- Fixed half of a sprung phone clamp, tilting on top of a stick.
- Datum: pivot axis. Sizes in mm.
- Fork: flat lands 14 across and 11.16 apart, M5 bolt. A web 11 below the pivot is the forward stop.
- Folded back 180 degrees, the clamp must clear a handle reaching 12.5 behind the pivot.
- Moving jaw: rests 83.5 above the pivot and rises 33. It hangs on two 3 mm rods, 18.1 to each side and 18.4 forward, with heads 6 across and 1.6 thick.
- Round each rod a spring, 4.5 outside, pushes the head down. It is 59.9 long at rest and must stay above 21.
- Rubber pad: centred 31.2 forward, its base 21 up. Its pocket is 36.4 x 10.2 and 5.4 deep, with a groove 0.8 deep round the innermost 1.4.
- Load: 0.35 N m at the pivot; springs 22 N together.
- Outdoor use; 200,000 a year.

To fold flat, the whole clamp has to stay more than 12.5 mm forward of the pivot, so the lug is cranked and the plate begins at 13.4 mm. One PC-ABS moulding forms lug, plate and two hollow rails, 9.4 mm square at the foot.

The bores are stepped. A wide part, 6.9 mm at its mouth, passes the rod's head. Above it a 5.3 mm part holds the spring, and the last 4 mm guide the rod in a 3.25 mm hole. The step stops the head after 33 mm, with the spring still 26.9 mm long. All bores open downward, so stepped core pins form them, with draft on all but the guide holes.

The pad is stretched over a rim of 38 x 11 mm and snaps behind a 0.8 mm flange at each end. The lug is 11 mm wide and cored from both sides round a 2.4 mm web, which brings its thickest wall down from 6.5 to 3.7 mm. The walls are still uneven: 1.3 mm round the bolt hole, 3.7 mm in the outer ring. The ring may sink where the fork's lands grip it, so the core should move out, from radii of 4 and 5.5 mm to 5 and 6.5 mm. That makes the two walls 2.3 and 2.7 mm. The lands then grip at a mean radius of about 4.6 mm instead of 5.4 mm, and at a friction of 0.2 the bolt must pull about 190 N to hold 0.35 N m, which takes some 0.2 N m at the knob.

CAD program (CadQuery, mm):

```python
"""Clamp frame."""

import math

import cadquery as cq

DRAFT, LONG_DRAFT = 1, 0.55
LUG_W = 11
LUG_R = 9.2
LUG_CORE = (4, 5.5)  # radii
BOLT_D = 5
PLATE_W, PLATE_Z, PLATE_T, PLATE_R, FLARE_R = 46.2, 17.5, 3.5, 6, 8
CLAMP_BACK, CLAMP_FRONT, CRANK_D = -13.4, -39.6, 11  # cranked, to fold against the handle
RAIL_X, RAIL_W, RAIL_R, RAIL_TOP = 18.1, 9.4, 2, 83.5  # the rails taper by their draft
RAIL_Y = CLAMP_BACK - 0.3 - RAIL_W / 2
RAILS = [(s * RAIL_X, RAIL_Y) for s in (1, -1)]
JAW_T = 3
STROKE = 33
PAD_Y = -31.2
RIM_W = 38
RIM_D = 11
RIM_H = 5.4
RIM_T = 1.4
RIM_LIP, RIM_LIP_T, RIM_LIP_X = 0.8, 1.4, 13  # the pad snaps over a flange round each end of the rim
GUIDE_D = 3
GUIDE_HEAD_T = 1.6
GUIDE_LAND = 4
HEAD_BORE, SPRING_BORE = 6.9, 5.3
GUIDE_Z = PLATE_Z + 0.5 + GUIDE_HEAD_T


def rounded_rect(width, depth, radius):
    return cq.Sketch().rect(width, depth).vertices().fillet(radius).reset()


def jaw_outline(width):
    return (
        cq.Sketch()
        .rect(width, CLAMP_BACK - CLAMP_FRONT)
        .vertices("<Y").fillet(PLATE_R).reset()
        .vertices(">Y").fillet(JAW_T).reset()
    )


def pad_rim():
    """The flanged wall over which a pad is stretched."""
    wall = cq.Workplane("XY").placeSketch(rounded_rect(RIM_W, RIM_D, 3)).extrude(RIM_H, taper=LONG_DRAFT)
    lip = (
        cq.Workplane("XY", origin=(0, 0, RIM_H - RIM_LIP_T))
        .placeSketch(
            rounded_rect(RIM_W + 2 * RIM_LIP, RIM_D + 2 * RIM_LIP, 3 + RIM_LIP)
            .rect(2 * RIM_LIP_X, 2 * RIM_D, mode="s")
        )
        .extrude(RIM_LIP_T, taper=20)
    )
    hollow = (
        cq.Workplane("XY")
        .placeSketch(rounded_rect(RIM_W - 2 * RIM_T, RIM_D - 2 * RIM_T, 3 - RIM_T))
        .extrude(RIM_H, taper=-LONG_DRAFT)
    )
    return wall.union(lip).cut(hollow)


def neck_channel():
    """Cores out the lug's neck from behind."""
    deck, front = PLATE_Z + PLATE_T, CLAMP_BACK - 7.5
    side = (
        cq.Workplane("YZ")
        .polyline([(front - 1, deck + 1), (front - 1, PLATE_Z + 1), (1 - LUG_R, 2), (0, 0), (0, deck + 1)])
        .close()
        .extrude(LUG_W, both=True)
    )
    return (
        cq.Workplane("XY", origin=(0, (front - 1) / 2, deck))
        .rect(LUG_W - 4.4, -front - 1)
        .extrude(-deck, taper=DRAFT)
        .intersect(side)
        .cut(cq.Workplane("YZ").circle(LUG_R).extrude(LUG_W, both=True))
    )


deck, step = PLATE_Z + PLATE_T, GUIDE_Z + STROKE

# the lug and its cranked neck, which runs on up into the plate
neck_slope = (3 - CLAMP_BACK) / (PLATE_Z - 4.5)
crank = [
    (-6, -5),
    (3, 4.5),
    (CLAMP_BACK - neck_slope, PLATE_Z + 1),
    (CLAMP_BACK - CRANK_D, PLATE_Z + 1),
    (CLAMP_BACK - CRANK_D, PLATE_Z),
]
lug = cq.Workplane("YZ").circle(LUG_R).extrude(LUG_W / 2, both=True, taper=DRAFT)
neck = cq.Workplane("YZ").polyline(crank).close().extrude(LUG_W / 2, both=True, taper=DRAFT)
heel = (
    cq.Workplane("YZ")
    .center(CLAMP_BACK - 2, PLATE_Z)
    .rect(4, 2)
    .extrude(LUG_W / 2, both=True, taper=DRAFT)
)

# flares from the neck to the plate
flare_x, flare_z = LUG_W / 2 + FLARE_R, PLATE_Z - FLARE_R
flare_mid = FLARE_R * math.sqrt(0.5)
flare_side = (
    cq.Workplane("YZ")
    .polyline([
        (CLAMP_BACK - 0.4, PLATE_Z + 1),
        (CLAMP_BACK - 0.6, flare_z),
        (CLAMP_BACK - 4, flare_z),
        (CLAMP_BACK - CRANK_D, PLATE_Z + 1),
    ])
    .close()
    .extrude(PLATE_W, both=True)
)
flare = (
    cq.Workplane("XZ")
    .moveTo(-LUG_W / 2, flare_z)
    .lineTo(LUG_W / 2, flare_z)
    .threePointArc((flare_x - flare_mid, flare_z + flare_mid), (flare_x, PLATE_Z))
    .lineTo(flare_x, PLATE_Z + 0.5)
    .lineTo(-flare_x, PLATE_Z + 0.5)
    .lineTo(-flare_x, PLATE_Z)
    .threePointArc((-flare_x + flare_mid, flare_z + flare_mid), (-LUG_W / 2, flare_z))
    .close()
    .extrude(-CLAMP_FRONT)
    .intersect(flare_side)
)

plate = (
    cq.Workplane("XY", origin=(0, (CLAMP_BACK + CLAMP_FRONT) / 2, PLATE_Z))
    .placeSketch(jaw_outline(PLATE_W))
    .extrude(PLATE_T, taper=DRAFT)
)
frame = lug.union(neck).union(heel).union(flare).union(plate)

for x, y in RAILS:
    rail = (
        cq.Workplane("XY", origin=(x, y, deck))
        .placeSketch(rounded_rect(RAIL_W, RAIL_W, RAIL_R))
        .extrude(RAIL_TOP - deck, taper=LONG_DRAFT)
    )
    frame = frame.union(rail)

frame = frame.union(pad_rim().translate((0, PAD_Y, deck)))

# the plate is cored under the pad
plate_core = (
    cq.Workplane("XY", origin=(0, PAD_Y, deck))
    .placeSketch(rounded_rect(RIM_W - 2 * RIM_T, RIM_D - 2 * RIM_T, 3 - RIM_T))
    .extrude(-PLATE_T / 2, taper=DRAFT)
)
frame = frame.cut(plate_core)

# bores for the rod's head, the spring and the rod
for z0, z1, d, taper in (
    (PLATE_Z, step, HEAD_BORE, LONG_DRAFT),
    (step, RAIL_TOP - GUIDE_LAND, SPRING_BORE, LONG_DRAFT),
    (step, RAIL_TOP, GUIDE_D + 0.25, 0),
):
    for x, y in RAILS:
        frame = frame.cut(cq.Workplane("XY", origin=(x, y, z0)).circle(d / 2).extrude(z1 - z0, taper=taper))

# the lug is cored from both sides
core_draft = LUG_W / 2 * math.tan(math.radians(DRAFT))
lug_core = (
    cq.Workplane("XY")
    .polyline([
        (1.2, LUG_CORE[0]),
        (1.2 + LUG_W / 2, LUG_CORE[0] - core_draft),
        (1.2 + LUG_W / 2, LUG_CORE[1] + core_draft),
        (1.2, LUG_CORE[1]),
    ])
    .close()
    .revolve(360, (0, 0, 0), (1, 0, 0))
)
frame = frame.cut(lug_core).cut(lug_core.mirror("YZ"))

frame = frame.cut(neck_channel())
frame = frame.cut(cq.Workplane("YZ").circle(BOLT_D / 2 + 0.15).extrude(LUG_W, both=True))

result = frame
```
